The inner end of a track's idler axle needs an anchor on the outside of the hull wall. An M4 cap screw, 60 long with a 7 mm head, pulls the axle to the rear from it with 340 N.

Measured off the wall, in mm: the axle's thread lies at 4.5, the belt's edge at 7 and the idler wheel's face at 18. Measured to the rear of the axle's normal place: the track plate ends at 18, and the inside of the belt passes at about 62. The screw is turned from behind with a straight 3 mm key, belt in place.

The wall is 3 mm aluminium 5052. It must not be pierced, since the hull has to stay watertight. We need 400 a year.

With no hole allowed in the wall, the block is welded on, along its top and bottom edges. It is 6061-T6, cut in 10 mm slices from 15 × 20 bar, drilled, and powder coated with the hull.

The 4.5 mm hole lies 4.5 off the wall, in line with the axle's thread. A 3 mm key there spans about 2.8 to 6.2 mm off the wall, so it passes through the 7 mm beside the belt. The screw's head spans 1 to 8 and bears fully on a block that stands 10 out. That leaves 8 mm to the idler wheel.

The load is mild: 340 N × 4.5 mm = 1.5 N·m on two welds, each 15 mm long.

The model, in build123d:

```python
"""Draw block. Its face x = 0 lies on the outside of the hull and is welded along top and bottom; the inner draw screw's head bears on it."""

from build123d import *

CLEAR = {3: 3.4, 4: 4.5, 5: 5.5, 6: 6.6, 8: 9}
DRAW_BLOCK = (10, 15, 20)
DRAW_OUT = 4.5
Y = Vector(0, 1, 0)
UP = (Align.CENTER, Align.CENTER, Align.MIN)


def facing(point, way, across=None):
    """The place whose z axis runs from the point along the way."""
    return Plane(origin=Vector(point), x_dir=across, z_dir=way).location


def holes(diameter, points, way, depth):
    """Plain holes from the points along the way."""
    with Locations(*[facing(p, way) for p in points]):
        Cylinder(diameter / 2, depth, align=UP, mode=Mode.SUBTRACT)


with BuildPart() as block:
    Box(*DRAW_BLOCK, align=(Align.MIN, Align.CENTER, Align.CENTER))
    holes(CLEAR[4], [(DRAW_OUT, -DRAW_BLOCK[1] / 2, 0)], Y, DRAW_BLOCK[1])

result = block.part
```
